Every lead but the tether plugs into one end of our underwater vehicle's electronics housing. Design that end cap for 350 m, 3.5 MPa.

Datum: the end face of the tube, on its axis. The tube is 130 mm outside; its bore is 119.5 for 10 mm, then 118. Four 4.5 mm holes, 6 mm in, at 45° to the level, take screws from outside. The cap may reach 28 mm in.

Fourteen bought sockets go through it: six with M10 x 1 studs and eight with M8, all 10 mm long. Their plugs have locking sleeves of 17 and 12 mm, and a cold finger, 16 mm thick, must reach each from two sides. Inside, a stack of boards stands on four M4 posts, 24 mm to each side and 38 up and down. The posts also earth the cap, for the housing takes in 400 V.

The fitter draws cap and boards out with ordinary tools. Twelve a year.

The floor carries the sea's load and is full of holes, so its thickness comes first. At 18 mm, a plain disc supported at 62 mm radius sees 1.24 x 3.5 x (62 / 18)² = 52 MPa. The closest two sockets are 22 mm apart with 14 mm of metal between, which raises it to about 81 MPa. Aluminium 6061-T6 yields at 276, which leaves room for the peaks at the holes' edges.

The cap is turned, drilled and hard anodised. An 8 mm flange bears on the tube's end. The spigot has two O-ring grooves and is hollowed to 104 mm. Four M4 threads for the tube's screws lie on the wet side of the seals.

The sockets are spread over the whole face so that fingers reach each sleeve. The posts' threads are blind. They are masked when the cap is anodised, because the coating insulates and the posts earth the cap through them. Two notches, 3 mm deep in the flange's inner side, take a screwdriver to prise the cap out against its O-rings.

CAD program (CadQuery, mm):

```python
"""Rear cap. Its outer face lies on z = 0, 8 mm outside the tube's end; z points into the housing, and y up."""

import math
import cadquery as cq

GROOVE_W = 2.8
PORT_THREAD, SMALL_PORT, PORT_DEPTH = 10, 8, 10  # M10 x 1 for the thrusters' sockets, M8 for the other sockets
POD_R = 65
POD_BORE_R = 59
POD_FLANGE = 8
POD_SPIGOT = 26
POD_FLOOR = 18
POD_SCREW = 6
POD_SEALS = (23.5, 29.5)
POD_MOUTH_R, POD_MOUTH = 59.75, 18  # the screws pierce a wider mouth, which the O-rings pass untouched
PRY_D, PRY_R, PRY_DEPTH = 16, 60.3, 3  # two notches in the flange take a screwdriver
SOCKETS = {**{f"{side} {name}": (s * x, y) for side, s in (("port", 1), ("starboard", -1))
              for name, (x, y) in (("stern", (16, -27)), ("vertical", (35, 24)), ("bow", (14, 43)), ("lamp", (46, 2)))},
           "compass": (17, 6), "beacon": (-17, 6), "tilt": (0, 22), "bow camera": (0, -8), "stern camera": (42, -20), "grab": (-42, -20)}
SMALL_KINDS = {"Lamp": (4, ["port lamp", "starboard lamp"]), "Camera": (3, ["bow camera", "stern camera", "compass"]), "Tilt": (5, ["tilt"]),
               "Grab": (6, ["grab"]), "Beacon": (8, ["beacon"])}  # pins, and the leads
POSTS = [(x, y) for x in (-24, 24) for y in (-38, 38)]
PITCH = {2.5: 0.45, 3: 0.5, 4: 0.7, 5: 0.8, 6: 1, 8: 1.25, 10: 1}
UP, DOWN = (0, 0, 1), (0, 0, -1)


def polar(r, degrees):
    return r * math.cos(math.radians(degrees)), r * math.sin(math.radians(degrees))


def revolved(corners):
    """A round piece about z from its half section (radius, z)."""
    return cq.Workplane("XZ").polyline(corners).close().revolve(360, (0, 0), (0, 1))


def drill(body, holes):
    """Cuts drilled and tapped holes, each ending in the drill's point."""
    for at, along, d, depth, thread in holes:  # thread: its length
        r = d / 2
        core = r - PITCH[d] / 2
        tool = revolved([(0, 0), (r, 0), (r, thread), (core, thread), (core, depth), (0, depth + 0.6 * core)])
        place = cq.Plane(origin=at, normal=along).location
        body = body.cut(cq.Workplane(obj=tool.val().moved(place)))
    return body


def tapped(at, along, d, length):
    return at, along, d, length + 2 * PITCH[d], length


def groove(r, root, z, width):
    return [(r, z - width / 2), (root, z - width / 2), (root, z + width / 2), (r, z + width / 2)]


def port_hole(at, along, depth, d=PORT_THREAD):
    return at, along, d, depth, PORT_DEPTH + 1


POD_END = POD_FLANGE + POD_SPIGOT
POD_WAYS = [(*polar(-1, 45 + 90 * k), 0) for k in range(4)]
POD_LAND_R, POD_STEP_R = POD_BORE_R - 0.04, POD_MOUTH_R - 0.05
POD_CAP_SECTION = [(0, 0), (POD_R - 1.5, 0), (POD_R, 1.5), (POD_R, POD_FLANGE), (POD_STEP_R, POD_FLANGE), (POD_STEP_R, POD_MOUTH - 0.8),
                   (POD_LAND_R, POD_MOUTH), *[corner for z in POD_SEALS for corner in groove(POD_LAND_R, POD_BORE_R - 1.6, z, GROOVE_W)],
                   (POD_LAND_R, POD_END - 1), (POD_LAND_R - 1, POD_END), (52, POD_END), (52, POD_FLOOR), (0, POD_FLOOR)]  # O-rings 114 x 2, squeezed 20 per cent
POD_CAP_TAPS = [tapped((-POD_STEP_R * way[0], -POD_STEP_R * way[1], POD_FLANGE + POD_SCREW), way, 4, 8) for way in POD_WAYS]
PRY_SPOTS = [(s * (PRY_R + PRY_D / 2), 0) for s in (1, -1)]
SMALL_SOCKETS = [name for _, names in SMALL_KINDS.values() for name in names]
REAR_CAP_HOLES = [*[port_hole((*spot, 0), UP, POD_FLOOR + 1, SMALL_PORT if name in SMALL_SOCKETS else PORT_THREAD) for name, spot in SOCKETS.items()],
                  *[tapped((*spot, POD_FLOOR), DOWN, 4, 9.5) for spot in POSTS]]

notches = cq.Workplane("XY", origin=(0, 0, POD_FLANGE)).pushPoints(PRY_SPOTS).circle(PRY_D / 2).extrude(-PRY_DEPTH)
cap = revolved(POD_CAP_SECTION).cut(notches)

result = drill(cap, POD_CAP_TAPS + REAR_CAP_HOLES)
```
